- Job: catch water that drips through the seam between two body covers of a floor robot, and lead it down both flanks, clear of the electronics.
- Datum: drive axle for lengths, floor for heights.
- The seam is a 2 mm gap, 93 mm ahead of the axle. It crosses the top at 553 mm and runs down both sides to about 400 mm.
- Both covers are 3 mm thick. At the seam the outer half width is 201 mm at 380 high and 187 mm at 460; carried on past the top, the flank would reach 161 mm at 580. The top corners are rounded 14 mm.
- The front cover, whose top falls 3 degrees toward the nose, carries the part. The rear cover is lowered from above afterwards.
- Blocks under the front cover begin 108 mm ahead of the axle.
- A shelf below carries the electronics. Its top is at 230 mm, and under the seam its edge lies 205 mm from the middle, 7 mm inside the front cover.
- Load: drips only. Indoors.
- 200 a year.

The part has to follow a curved, leaning skin right round an arch, and 200 a year pay for no tool. It is sintered from PA12, standing on one leg: 424 mm high on a foot of 335 x 22 mm, which goes from corner to corner in a chamber 340 mm square and 600 mm high.

A land 9 mm wide is bonded under the front cover, with 0.1 mm for the adhesive. Behind it a channel 11.5 mm wide runs under the seam, from 97 to 85.5 mm ahead of the axle, so the 2 mm gap lies well inside it. The channel's floor is 1.5 mm thick and lies 4 mm under the front cover.

The rear wall is lower than the front land. It stops 1 to 1.5 mm short of the rear cover's inside, because that cover comes down over it and must not catch. It still stands 2.5 mm above the channel's floor.

Legs that ended at 383 mm high, just below the seam, would fail the job. The flanks widen downward, so the water runs on the channel's floor and would drip from its end, about 193 mm from the middle. It would fall 153 mm onto the shelf with the electronics, over 10 mm inside the shelf's edge.

So both legs and their channel run on with the same section, and end open at 215 mm high. They pass between the shelf and the front cover, with about 1 mm to spare at the shelf. The water leaves them 15 mm below the shelf's top and about 208 mm from the middle, 3 mm outside the shelf's edge, and drops to the floor.

The part in build123d (millimetres):

```python
"""Gutter. Bonded inside the front cover, it lies under the seam to the rear cover and drains below the electronics' shelf"""

import functools
import math
from build123d import *

X = Vector(1, 0, 0)
Z = Vector(0, 0, 1)
CUT = Mode.SUBTRACT
WALL = 3
SEAM = 2
DECK_Z = 553
DECK_EDGE_R = 14
SHOULDER_SLOPE = 3
NOSE_START = -45
HULL = [  # height, nose, half width, tail, radius of the rear corners
    (0, -289, 231, 338, 151),
    (75, -287, 227, 334, 146),
    (150, -285, 223, 330, 141),
    (225, -284, 219, 326, 135),
    (300, -283, 214, 321, 128),
    (380, -280, 205, 314, 119),
    (460, -268, 191, 304, 107),
    (580, -236, 166, 286, 86),
]
WAIST_Z = 378
SHELL_SEAM_X = -93
CREASE_Z = 260
GUTTER_X = (-106, -84)
GUTTER_DEEP = 4
GUTTER_WALL = 1.5
GUTTER_LOW = 215  # the legs end below the shelf, whose top is at 230


def outline(points, plane=Plane.XY):
    """A closed sketch through (u, v) or (u, v, corner radius)."""
    with BuildSketch(plane) as sketch:
        with BuildLine():
            Polyline([p[:2] for p in points], close=True)
        make_face()
        for u, v, r in (p for p in points if len(p) == 3 and p[2]):
            fillet(sketch.vertices().sort_by_distance((u, v, 0))[0], r)
    return sketch.sketch


def rectangle(us, vs, r=0, plane=Plane.XY):
    return outline([(us[0], vs[0], r), (us[1], vs[0], r), (us[1], vs[1], r), (us[0], vs[1], r)], plane)


def block(xs, ys, zs, mode=Mode.ADD, r=0):
    extrude(rectangle(xs, ys, r, Plane.XY.offset(zs[0])), amount=zs[1] - zs[0], dir=Z, mode=mode)


SHOULDER = Plane((SHELL_SEAM_X, 0, DECK_Z), x_dir=X.rotate(Axis.Y, -SHOULDER_SLOPE), z_dir=Z.rotate(Axis.Y, -SHOULDER_SLOPE))


def plan(z, nose, half, tail, r):
    with BuildSketch(Plane.XY.offset(z)) as sketch:
        with BuildLine():
            EllipticalCenterArc((NOSE_START, 0), NOSE_START - nose, half, start_angle=90, arc_size=180)
            FilletPolyline((NOSE_START, -half), (tail, -half), (tail, half), (NOSE_START, half), radius=r)
        make_face()
    return sketch.sketch


@functools.cache
def flanks(inset=0, crease=0):
    """The body, lofted through its rows, this far under the outer skin; a crease sinks it further, and runs out at the waist."""
    sections = []
    for k, (z, nose, half, tail, r) in enumerate(HULL):
        below, above = HULL[max(k - 1, 0)], HULL[min(k + 1, len(HULL) - 1)]
        depth = inset + crease * (WAIST_Z - z) / (WAIST_Z - CREASE_Z)
        front, side, rear = (depth * math.hypot(1, (above[i] - below[i]) / (above[0] - below[0])) for i in (1, 2, 3))
        sections.append(plan(z, nose + front, half - side, tail - rear, r - side))
    with BuildPart() as body:
        loft(sections)
    return body.part


@functools.cache
def hull(inset=0, sloping=False):
    """The body closed by its level deck, or by the sloping shoulder."""
    top = (SHOULDER if sloping else Plane.XY.offset(DECK_Z)).offset(-inset)
    with BuildPart() as body:
        add(flanks(inset))
        split(bisect_by=top, keep=Keep.BOTTOM)
        fillet(body.faces().sort_by(Axis.Z)[-1].edges(), DECK_EDGE_R - inset)
    return body.part


def over_hull(xs, inset):
    """What lies outside the front cover's skin, this far in, between two places along x."""
    with BuildPart() as slab:
        block(xs, (-300, 300), (GUTTER_LOW - 5, 600))
        add(hull(inset, True), mode=CUT)
    return slab.part


channel = (SHELL_SEAM_X - 2 * SEAM, GUTTER_X[1] - GUTTER_WALL)
with BuildPart() as gutter:
    block(GUTTER_X, (-300, 300), (GUTTER_LOW, 600))
    add(hull(WALL + GUTTER_DEEP + GUTTER_WALL, True), mode=CUT)
    add(over_hull(channel, WALL + GUTTER_DEEP), mode=CUT)
    add(over_hull((SHELL_SEAM_X, 0), WALL + 1.5), mode=CUT)
    add(hull(WALL + 0.1, True), mode=Mode.INTERSECT)

result = gutter.part
```
